Eight plastic rollers let a pool cleaner's curved bumper slip sideways off steps. They need an axle that follows the bumper; we want 60,000 a year.

Measure along the axle from its middle. The bumper's groove is 4.2 wide and curves with 105 radius on the lower side and 143 on the upper, both bending the same way. It has room for 141.5 and 140.5 of length. Roller centres are at 26, 51.5, 77 and 102.5 on each side. Each is 24.5 long, with a bore of 4.4 at its waist and 6 at its ends.

Four pairs of barbs in the groove, 3.1 apart, begin 1.1 below the axle's centre line, at about 11 and 122 on the lower side and 9 and 123 on the upper. The inner pairs are about 3.5 long, the outer up to 8. The axle, with its rollers on, is pushed past them by hand. The lowest roller mustn't slide down.

The rollers are 14 in diameter and turn in two windows in the bumper, one between the barbs of each side. The groove has no roof at the barbs; its roof backs the axle only within about 8 of the middle and beyond about 134. Hoops cross the windows behind the rollers, 8.7 from the axle's centre line, at 44 and 84 on the lower side and 46 and 84 on the upper.

A bump of 30 N may land on any roller. Chlorinated water and sand; no grease.

A straight rod sprung into this curve would always push against the barbs. I mould it to the curve instead, parted in the plane of the bend. Acetal doesn't rust, and wet plastic rollers turn on it without grease.

The rod is 4 mm thick, which leaves 0.4 mm in the rollers' waists, and 281 mm long. The rollers thread on from the upper end, one after another round the bend.

At the four places where the groove has barbs, the rod's underside is cut to a flat 1 mm below its centre line. The barbs close under these flats with 0.1 mm to spare. On the way in, the full 4 mm has to pass a 3.1 mm gap, so each barb gives 0.45 mm.

A collar 7.5 mm in diameter and 1.5 mm long sits 0.4 mm below the lowest roller. It is larger than the roller's 6 mm mouth, so it stops the roller there.

With only four hoops, the rod is too poorly backed for years of bumps. They stop the two middle rollers of each row after about 1.7 mm, but only near one end, and nothing backs the first and the last. With 30 N on the last, the rod bridges 50 mm from the groove's roof to the hoop at 84: 30 × 31.5 × 18.5 / 50 = 350 N·mm, which on a section modulus of 6.3 mm³ is 56 MPa. Acetal yields at about 65 MPa and stands repeated bending only to about 30 MPa. A bump where the two middle rollers meet, halfway between the hoops at 44 and 84, also makes 30 × 20 × 20 / 40 = 300 N·mm, or 48 MPa. So I ask the bumper's designer for ten hoops in place of the four, to back every roller near both ends: 8 mm wide wherever two rollers meet, and 4 mm wide at 17 and 112 mm on each side. All are 1 mm clear of the rollers, and take the bump once a roller has moved that far. A roller pressed against its hoops rubs there and turns less freely.

The rod then bends most at the first roller of a row, 18 mm from the edge of the groove's roof, with the other side's barbs holding it 19 mm behind that edge. Of the 1 mm, 0.2 mm is play in the roller and about 0.3 mm is play in the groove. With acetal's stiffness of 2,800 MPa, the other 0.5 mm makes 3 × 2,800 × 12.6 × 0.5 / (18 × 37) = 79 N·mm. At the flat, where the section modulus is only 3.8 mm³, that is about 21 MPa, which the rod stands repeatedly.

CAD program (build123d, mm):

```python
"""Roller rod. Its middle lies at x = 275, z = -184.8; its lower side runs toward -x, and its underside faces -z."""

from math import cos, radians, sin, tan
from build123d import *

DRAFT = 1
ROD_D, ROD_MID, ROD_ANGLE, ROD_RADII = 4, (275, -184.8), 10, (105, 143)
ROD_FLAT = 1
GRIP_L = 3.5
ROD_COLLAR_D = 7.5
ROD_COLLAR_L = 1.5
ROLLERS = 4
ROLLER_L = 24.5
ROLLER_PITCH = 25.5
ROLLER_FIRST = 26
ROD_ENDS = (-141, 140)


def steps(count, start=0.0, end=1.0):
    return [start + (end - start) * i / (count - 1) for i in range(count)]


def slope(angle):
    return tan(radians(angle))


def cone_x(x0, r0, x1, r1, y=0.0, z=0.0):
    plane = Plane((x0, y, z), x_dir=(0, 1, 0), z_dir=(1, 0, 0))
    return Solid.make_cylinder(r0, x1 - x0, plane) if r0 == r1 else Solid.make_cone(r0, r1, x1 - x0, plane)


def on_rod(s):
    """The place at s along the roller rod from its middle, with X along the rod."""
    r = ROD_RADII[s > 0]
    a, a0 = radians(ROD_ANGLE) + s / r, radians(ROD_ANGLE)
    return Pos(ROD_MID[0] + r * (sin(a) - sin(a0)), 0, ROD_MID[1] + r * (cos(a0) - cos(a))) * Rot(0, -a / radians(1), 0)


def rod_path(start, end):
    stations = [start, 0, end] if start < 0 < end else [start, end]
    return Wire([Edge.make_three_point_arc(*(on_rod(s).position for s in (a, (a + b) / 2, b))) for a, b in zip(stations, stations[1:])])


def along_rod(diameter, start, end):
    return Solid.sweep(Face(Wire.make_circle(diameter / 2, Plane(on_rod(start) * Rot(0, 90, 0)))), rod_path(start, end))


ROLLER_AT = [side * (ROLLER_FIRST + k * ROLLER_PITCH) for side in (-1, 1) for k in range(ROLLERS)]


def roller_windows():
    """From and to in x, for each row of rollers."""
    reach = lambda s, way: (on_rod(s) * Pos(way * (ROLLER_L / 2 + 0.5), 0, 0)).position.X + way * 4.9 * abs(sin(radians(on_rod(s).orientation.Y)))
    return [(reach(min(row), -1), reach(max(row), 1)) for row in (ROLLER_AT[:ROLLERS], ROLLER_AT[ROLLERS:])]


def under_rod(depth, width):
    """A band along the rod that begins at depth under its axis."""
    return Solid.sweep(on_rod(ROD_ENDS[0]) * Rot(0, 90, 0) * Pos(depth + ROD_D / 2 + 0.5, 0) * Face.make_rect(ROD_D + 1, width), rod_path(*ROD_ENDS))


def rod_grips(margin):
    """Slabs at both ends of each window, in which the groove has barbs in place of a roof."""
    ends = [x + way * GRIP_L / 4 for window in roller_windows() for x, way in zip(window, (-1, 1))]
    level = lambda x: min((on_rod(s).position for s in steps(282, *ROD_ENDS)), key=lambda p: abs(p.X - x)).Z
    return [upright(x, 1.5 * GRIP_L + 2 * margin, level(x), -DRAFT) for x in ends]


def upright(x, length, z, draft=DRAFT):
    """A drafted slab across the bumper that is length thick at z."""
    return Solid.extrude_taper(Pos(x, 0, z - 20) * Face.make_rect(length + 40 * slope(draft), 60), (0, 0, 45), draft)


with BuildPart() as rod:
    add(along_rod(ROD_D, *ROD_ENDS))
    add([under_rod(ROD_FLAT, 2 * ROD_D) & slab for slab in rod_grips(0.9)], mode=Mode.SUBTRACT)  # flats for the bumper's barbs
    add(on_rod(ROLLER_AT[ROLLERS - 1]) * cone_x(-ROLLER_L / 2 - 0.4 - ROD_COLLAR_L, ROD_COLLAR_D / 2, -ROLLER_L / 2 - 0.4, ROD_COLLAR_D / 2, z=0.4))  # for the lowest roller

result = rod.part
```
